In a 460 V to 24 V transformer the low-voltage winding lies over the mains winding. Something must keep the two apart.

- Below: the mains winding, 38.2 x 39.2 mm outside with 6.3 mm corner radii. It ends 3 mm short of the flange at each end, and the bobbin carries on at the same height up to the flanges, with narrow openings.
- The flanges are 35.1 mm apart.
- Above: the 24 V winding, wound under tension. It ends 5 mm short of each flange, and tape fills those ends.
- Withstand 2,500 V for one minute.
- At least 7 mm along any surface from one winding to the other.
- Up to 130 °C, then a varnish dip.
- Radial room: 0.5 mm.
- 100,000 a year, made on the winding machine's mandrel.

Thin film in several layers suits this better than one thick sleeve: a pinhole in one layer is covered by the next, and it follows the rounded winding without a seam. I wind five layers of polyester film, 0.3 mm in all, straight onto the mains winding.

The length decides the surface path. Film only as long as the mains winding would leave about 2 + 0.3 = 2.3 mm round its edge. Run from flange to flange, 35.1 mm, it forces the path out to the flange and back: 3 + 0.3 + 5 = 8.3 mm.

The inside matches the winding, 38.2 x 39.2 mm. The outside grows to 38.8 x 39.8 mm with 6.6 mm corners, a convex shape on which the next winding lies evenly. The voltage test remains to be done.

The model, in OpenSCAD:

```openscad
// Barrier. Five layers of film between the windings, from flange to flange.

$fn = 96;

TONGUE = 25.4;
LAYERS = 50;
SHEET_PITCH = 0.52;  // with coat and burr: a stacking factor of 0.96
WINDOW_L = 1.5 * TONGUE;
STACK = LAYERS * SHEET_PITCH;
BOBBIN_L = WINDOW_L - 0.8;
FLANGE_T = 1.1;
TONGUE_PLAY = 0.4;
STACK_PLAY = 0.8;
TUBE_WALL = 1.1;
TUBE_R = 1.2;
BORE_W = TONGUE + TONGUE_PLAY;
BORE_H = STACK + STACK_PLAY;
TUBE_W = BORE_W + 2 * TUBE_WALL;
TUBE_H = BORE_H + 2 * TUBE_WALL;
COIL_L = BOBBIN_L - 2 * FLANGE_T;
INNER_BUILD = 3.1;
OUTER_BUILD = 2;
BARRIER_T = 0.3;
OVER_PRIMARY = INNER_BUILD + OUTER_BUILD;
OVER_BARRIER = OVER_PRIMARY + BARRIER_T;
inner = OVER_PRIMARY;
outer = OVER_BARRIER;
length = COIL_L;

module rounded_rectangle(w, h, r) {
    offset(r = r)
        square([w - 2 * r, h - 2 * r], center = true);
}

module layer() {
    rotate([90, 0, 0])
        linear_extrude(height = length, center = true)
            difference() {
                rounded_rectangle(TUBE_W + 2 * outer, TUBE_H + 2 * outer, TUBE_R + outer);
                rounded_rectangle(TUBE_W + 2 * inner, TUBE_H + 2 * inner, TUBE_R + inner);
            }
}

layer();
```
